Two motor leads, 9 and 7 mm thick, come over a robot arm in a corrugated conduit and must go down through the arm near its tip. Give them a smooth way and hold the conduit's end.

Zero is the arm's top face.
- Arm: hollow, 140 mm high, with a Ø51 hole in line through both its 5 mm skins.
- Flange: a 5 mm steel ring, bore 50.2 mm, lies on the top face and is welded to this part.
- Conduit: Ø30 outside, coming straight down; its end is at +109 mm.
- Below: a Ø24 sleeve takes over the leads at −156 mm.

The conduit does not move relative to the arm; expect only a tug by hand. Dusty, indoors. 60 a year.

A length of S235 tube does the whole job: sawn, drilled, tapped and tumbled, so that no sharp end meets the leads. At Ø50 it fits the flange and passes both skins.

It runs from −156 to +139 mm, 295 mm in all. The lower end comes out 16 mm under the arm, where the sleeve begins. The upper end covers 30 mm of the conduit.

The wall is 8 mm. That leaves a Ø34 bore, 2 mm clear round the conduit, and gives an M6 thread eight turns. Two such threads face each other 18 mm below the top. An M6 × 12 screw reaches 4 mm past the wall, so it catches 2 mm deep in the corrugations, and the conduit needs no fitting of its own.

The model, in build123d:

```python
"""Tip pipe."""

from functools import cache
from build123d import *

ARM_H = 140
PIPE_SCREW = 18
TIP_PIPE_D = 50
TIP_PIPE_T = 8
TIP_PIPE_H = 139
TIP_PIPE_DROP = 16
RIGHT = (1, 0, 0)
CUT = Mode.SUBTRACT


def facing(way, level, points=((0, 0),)):
    """Places on a face that looks along way; level is its coordinate, the points give the other two."""
    axis = [abs(v) for v in way].index(1)
    return [Plane((*p[:axis], level, *p[axis:]), z_dir=way).location for p in points]


def radial(diameter, z, angles):
    """Places on a cylinder, looking outward."""
    return [Rot(0, 0, a) * facing(RIGHT, diameter / 2, [(0, z)])[0] for a in angles]


def drill(places, d, depth):
    with Locations(*places):
        Cylinder(d / 2, depth, align=(Align.CENTER, Align.CENTER, Align.MAX), mode=CUT)


@cache
def make_tip_pipe():
    with BuildPart() as pipe:
        with BuildSketch(Plane.XY.offset(-ARM_H - TIP_PIPE_DROP)):
            Circle(TIP_PIPE_D / 2)
            Circle(TIP_PIPE_D / 2 - TIP_PIPE_T, mode=CUT)
        extrude(amount=TIP_PIPE_DROP + ARM_H + TIP_PIPE_H)
        drill(radial(TIP_PIPE_D, TIP_PIPE_H - PIPE_SCREW, (0, 180)), 6, 2 * TIP_PIPE_T)
    return pipe.part


result = make_tip_pipe()
```
